- The top of a turntable that lifts a steel pallet stand of up to 1,000 kg, its centre of gravity up to 100 mm off the axis and 0.8 m up, in stops at 1.1 m/s². The stand's flat underside may bear only near the plate's edges.
- Slewing ring below: 402 outside, eight M8 on a 360 circle, and two 6 mm pins on the same circle, half a turn apart, their distance uncertain by a few tenths.
- A camera looks up through the middle: a plastic ring of 235.4 outside passes through the plate, with a 1.3 mm radius at its root below. Four M4 screws on a 250 circle hold its flange to the underside.
- An inductive switch for steel faces the underside at x = 228, y = 110, to find zero.
- A 2 mm rubber mat covers the top; no screw may stand above the plate.
- A battery must lift out past the plate, 345 mm behind the axis.
- 300 a year.

If the stand bears on two opposite edges with its load off centre, one edge gets 7.6 kN in a stop. From there to the ring's screws is 160 mm: 1.22 kN m. The ring holds only the middle of the plate, so the width that counts is its 360 mm screw circle, not the full 680: on 360 × 10² / 6 = 6,000 mm³ that makes about 203 MPa. 6061-T6 yields at 240 MPa or more, so 10 mm does, at about 11 kg, but with a margin of only 1.18. The first plate must carry 7.6 kN along one edge without staying bent before more are made. Steel of the same thickness would weigh nearly three times that, all of it lifted every trip.

A 680 mm square with 90 mm corner radii gives a wide seat and, turned square, stays 5 mm short of the battery.

It is routed from plate, and the outline's edges are broken by 0.3 mm. The M8 screws are countersunk under the mat. One pin has a round hole; the other has a slot that points at the first, so it only fixes the angle. The 236 mm opening is chamfered below for the ring's root. Aluminium doesn't trip the switch, so a 10 mm threaded hole takes a flush steel screw.

The part in FreeCAD (millimetres):

```python
"""Lifting plate."""

import math
import FreeCAD as App
import Part
from FreeCAD import Vector

EDGE_BREAK = 0.3  # chamfer on the outline's edges
PLATE = 680
PLATE_R = 90
PLATE_T = 10
PLATE_SINK = 18.4
OPENING = 230
LINER_T = 3
LINER_PCD = 250
LINER_ROOT = 1.3
CLEAR = {3: 3.4, 4: 4.5, 5: 5.5, 6: 6.6, 8: 9, 10: 11, 12: 13.5, 16: 17.5}
DOWEL_D = 6
DOWEL_SLOT_L = 8
FIT = 0.04  # play of the second pin across its slot
OUTER_PCD = 360
RING_DOWEL_ANGLE = 67.5
ZERO_AT = (228, 110)


def polar(r, degrees):
    return r * math.cos(math.radians(degrees)), r * math.sin(math.radians(degrees))


def circle_of(pcd, count, start=0):
    return [polar(pcd / 2, start + 360 * k / count) for k in range(count)]


OUTER_HOLES, OUTER_DOWELS = circle_of(OUTER_PCD, 8), circle_of(OUTER_PCD, 2, RING_DOWEL_ANGLE)
LINER_HOLES = circle_of(LINER_PCD, 4, 45)


def holes(points, d):
    """Round holes through the plate."""
    return [Part.makeCylinder(d / 2, PLATE_T, Vector(x, y, 0)) for x, y in points]


def dowel_slot(pair, play=FIT):
    """The slot for the second dowel of a pair."""
    (x0, y0), (x, y) = pair
    r = (DOWEL_D + play) / 2
    h = DOWEL_SLOT_L / 2 - r
    outline = Part.Wire([
        Part.LineSegment(Vector(-h, -r, 0), Vector(h, -r, 0)).toShape(),
        Part.Arc(Vector(h, -r, 0), Vector(h + r, 0, 0), Vector(h, r, 0)).toShape(),
        Part.LineSegment(Vector(h, r, 0), Vector(-h, r, 0)).toShape(),
        Part.Arc(Vector(-h, r, 0), Vector(-h - r, 0, 0), Vector(-h, -r, 0)).toShape(),
    ])
    slot = Part.Face(outline).extrude(Vector(0, 0, PLATE_T))
    angle = math.degrees(math.atan2(y - y0, x - x0))
    slot.Placement = App.Placement(Vector(x, y, 0), App.Rotation(Vector(0, 0, 1), angle))
    return slot


def countersunk_hole(r, sink_r, position, direction):
    """A hole through the plate with a 90 degree countersink at its start."""
    hole = Part.makeCylinder(r, PLATE_T, position, direction)
    return hole.fuse(Part.makeCone(sink_r, r, sink_r - r, position, direction))


part = Part.makeBox(PLATE, PLATE, PLATE_T, Vector(-PLATE / 2, -PLATE / 2, 0))
part = part.makeFillet(PLATE_R, [e for e in part.Edges if e.BoundBox.ZLength > PLATE_T / 2])
# only the outline gets the chamfer, as the holes and the opening are cut later
part = part.makeChamfer(EDGE_BREAK, [e for e in part.Edges if e.BoundBox.ZLength < PLATE_T / 2])

cuts = holes(OUTER_DOWELS[:1], DOWEL_D)
cuts.append(dowel_slot(OUTER_DOWELS))
cuts += holes(LINER_HOLES, 4)
cuts += holes([ZERO_AT], 10)  # for the flush steel screw that marks zero
cuts.append(countersunk_hole(OPENING / 2 + LINER_T, OPENING / 2 + LINER_T + LINER_ROOT, Vector(0, 0, 0), Vector(0, 0, 1)))
for x, y in OUTER_HOLES:  # for ISO 10642 M8
    cuts.append(countersunk_hole(CLEAR[8] / 2, PLATE_SINK / 2, Vector(x, y, PLATE_T), Vector(0, 0, -1)))

result = part.cut(cuts)
Part.show(result)
```
